The seat of a folding chair pivots on a shoulder screw that enters the front leg from inside. The leg is a thin tube and needs something for the screw to seat in. Datum: the leg's inner face; outward is positive.

- Leg: aluminium box tube, 25 mm wide, walls 2.5 mm. It may be drilled to suit, and is oven coated afterward.
- Seat rail: outer face at −16.5 mm. A plastic spacer fills the gap and can fit round the piece.
- Screw: 10 mm shoulder ending at +5 mm and drawn tight there, then an M8 thread, 11 mm long with its relief.
- Load: 1,200 N across the screw, at −28.5 mm.
- Nothing may stand out on the leg's outer face.
- It must neither turn nor pull out when the screw is tightened.
- Outdoors; 40,000 a year.

The load hangs about 30 mm off the leg's inner wall, 36 Nm in all. One 2.5 mm wall can't hold that, but two walls 22.5 mm apart can, as a couple of about 2,800 and 1,600 N. So the bush crosses the whole tube.

It is stainless 304, cold formed, 14 mm in diameter and 41 long. It begins 0.5 mm short of the seat rail and supports the screw's shoulder over 21 mm in a 10.08 mm bore. The bore's floor is the shoulder's seat, with the M8 thread behind it. At the inner wall the hollow section sees about 180 MPa, which cold-worked 304 bears.

The body is pressed into the inner wall, where a knurl stops it turning, and its step rests against the inside of the outer wall. An 8 mm tail passes through that wall and is peened into a 10 mm countersink, then ground flush; the coat covers it. The bore and thread are plugged while the leg is coated, as the shoulder has only 0.04 mm of room all round, less than the coat's thickness. Both walls bear about 80 MPa.

CAD program (CadQuery, mm):

```python
"""Pivot bush. Knurled where it is pressed into the leg's inner wall.

Z = 0 is its mouth, 16 mm short of the leg's inner face (-16 mm from the datum); -Z points outward, into the leg."""

import cadquery as cq

FRONT_WALL = 2.5
PIN_CHAMFER = 0.6
SEAT_SCREW = {"head": (16, 6), "shoulder": (10, 48), "thread": (8, 11), "pitch": 1.25, "socket": (5, 4), "relief": (6.25, 2)}  # seats in the pivot bush
BUSH_D, BUSH_L, BUSH_TAIL, BUSH_HEAD = 14, 41, 8, 10
BUSH_PLAY, BUSH_BORE_L, BUSH_THREAD_L, BUSH_DRILL_L = 0.08, 21, 13, 15  # round the screw's shoulder, and beyond its seat
SHOULDER_D = SEAT_SCREW["shoulder"][0]


def bush_outline(peened=True):
    """From the mouth along -Z. Before it is peened the tail is straight, and longer by the metal of its head."""
    r, tail, head, bore, step = BUSH_D / 2, BUSH_TAIL / 2, BUSH_HEAD / 2, (SHOULDER_D + BUSH_PLAY) / 2, FRONT_WALL - BUSH_L
    sink = head - tail
    end = -BUSH_L if peened else -BUSH_L - sink**2 * (head + 2 * tail) / (3 * tail**2)
    tip = [(tail, end + sink), (head, end)] if peened else [(tail, end)]
    return [(0, -BUSH_BORE_L), (bore, -BUSH_BORE_L), (bore, 0), (r, 0), (r, step + PIN_CHAMFER), (r - PIN_CHAMFER, step), (tail, step), *tip, (0, end)]


peened = True

size = SEAT_SCREW["thread"][0]
seat = cq.Workplane("XY", origin=(0, 0, -BUSH_BORE_L))

result = (
    cq.Workplane("XZ")
    .polyline(bush_outline(peened))
    .close()
    .revolve(360, (0, 0, 0), (0, 1, 0))
    .cut(seat.circle(size / 2).extrude(-BUSH_THREAD_L, combine=False))
    .cut(seat.circle((size - SEAT_SCREW["pitch"]) / 2).extrude(-BUSH_DRILL_L, combine=False))
)
```
